We need the left side cover of an engine hood; it also supports the inner edge of a control console. Take the hood's top face, its middle and its rear end as datums. The frame's posts have outer faces 258 mm from the middle, with M6 threads 90 mm down at 22, 835 and 1418 mm from the rear; the end panels, 1440 mm apart over their outsides, have 30 mm corner radii. Two hinged lids end 196 mm from the middle, and their four catches screw through this cover into M5 threads in the frame, 208 mm from the middle and 152, 612, 908 and 1247 mm from the rear. The console's sheet lies 142 mm below the top and is held by five M5 screws. A key switch, a tool switch, a stop button and a throttle, with threads of 20, 20, 22 and 8 mm, go in the upright face. It meets weather, heat and hands, 400 times a year.

One piece of 2 mm DC01 can be both cover and console support, which saves a separate rail. It is laser-cut with all its holes, then formed along its length.

From the lids it starts 199 mm from the middle, leaving a 3 mm seam. The shoulder is rolled to 30 mm outside, to follow the end panels. The upright face stands 260 mm from the middle, so its inside rests on the posts.

At 142 mm down the sheet folds outward into a ledge 26 mm wide. The console's sheet lies on it, and five 7 mm holes sit 15 mm out, which leaves room for nuts underneath. These are M5 weld nuts, DIN 929, and their 7 mm centring collar does not enter the 5.5 mm hole that would do for the screw alone. The fold also stiffens the long lower edge.

The cover is 1435 mm long. The room between the end panels is 1436 mm, and a cover of that length would leave nothing for paint and tolerances; this one has 0.5 mm at each end. The catch screws pass through to the frame, so the latches do not pull on the thin sheet. Open edges are brushed before painting, for the hands' sake.

The model, in CadQuery:

```python
"""Left hood side."""

import cadquery as cq

CLEAR = {3: 3.4, 4: 4.5, 5: 5.5, 6: 6.6, 8: 9, 10: 11, 12: 13.5, 16: 17.5}  # clearance holes, ISO 273
EDGE_BREAK = 0.3  # on the open cut edges of pieces too large to tumble: brushed by hand before the coat
TUBE = 40
SHEET = 2
HOOD_HALF = 260
HOOD_L = 1440
HOOD_TOP = 755
HOOD_R = 30
LID_HALF = 196
SEAM = 3
BAYS = (SHEET + TUBE / 2, 835, HOOD_L - SHEET - TUBE / 2)  # y of the three portals
LATCH_Y = (152, 612, 908, 1247)
CATCH_X = -208
CONSOLE_TOP = 615
CONSOLE_LEDGE = 26
END_GAP = 0.5  # to each end panel, for paint and tolerances
WELD_NUT_HOLE = 7  # takes the centring collar of an M5 weld nut, DIN 929

SKIN_X = HOOD_HALF - SHEET
SIDE_SCREWS = [(y, 665 - HOOD_TOP) for y in BAYS]
CATCH_SCREWS = [(CATCH_X, y) for y in LATCH_Y]
LEDGE_SCREWS = [(-HOOD_HALF - 15, y) for y in range(60, 1221, 290)]
HOOD_FITTINGS = {"key": (895, 690, 20), "tool": (1070, 690, 20), "stop": (1130, 690, 22), "throttle": (505, 700, 8)}  # y, z above the ground and thread, on the hood's left side; the holes are 0.4 larger

ledge = CONSOLE_TOP - SHEET - HOOD_TOP
bend = SHEET  # inner radius at the ledge
inner = HOOD_R - SHEET

side = (
    cq.Workplane("XZ", origin=(0, SHEET + END_GAP, 0))
    .moveTo(-LID_HALF - SEAM, 0)
    .lineTo(-HOOD_HALF + HOOD_R, 0)
    .tangentArcPoint((-HOOD_R, -HOOD_R))
    .lineTo(-HOOD_HALF, ledge + bend)
    .tangentArcPoint((-bend, -bend))
    .lineTo(-HOOD_HALF - CONSOLE_LEDGE, ledge)
    .lineTo(-HOOD_HALF - CONSOLE_LEDGE, ledge - SHEET)
    .lineTo(-HOOD_HALF - bend, ledge - SHEET)
    .tangentArcPoint((bend + SHEET, bend + SHEET))
    .lineTo(-SKIN_X, -HOOD_R)
    .tangentArcPoint((inner, inner))
    .lineTo(-LID_HALF - SEAM, -SHEET)
    .close()
    .extrude(-(HOOD_L - 2 * (SHEET + END_GAP)))
)

# the sheet's cut faces, chamfered on both sides
side = (
    side.faces("<X or >X or <Y or >Y")
    .edges()
    .filter(lambda e: abs(e.Length() - SHEET) > 0.001)
    .chamfer(EDGE_BREAK)
)

skin = cq.Workplane("YZ", origin=(-HOOD_HALF - 1, 0, 0))
side = side.cut(skin.pushPoints(SIDE_SCREWS).circle(CLEAR[6] / 2).extrude(SHEET + 2))
side = side.cut(
    cq.Workplane("XY", origin=(0, 0, -SHEET - 1))
    .pushPoints(CATCH_SCREWS)
    .circle(CLEAR[5] / 2)
    .extrude(SHEET + 2)
)
side = side.cut(
    cq.Workplane("XY", origin=(0, 0, ledge - SHEET - 1))
    .pushPoints(LEDGE_SCREWS)
    .circle(WELD_NUT_HOLE / 2)
    .extrude(SHEET + 2)
)
for y, z, d in HOOD_FITTINGS.values():
    side = side.cut(
        cq.Workplane("YZ", origin=(-HOOD_HALF - 1, 0, 0))
        .center(y, z - HOOD_TOP)
        .circle((d + 0.4) / 2)
        .extrude(SHEET + 2)
    )

result = side
```
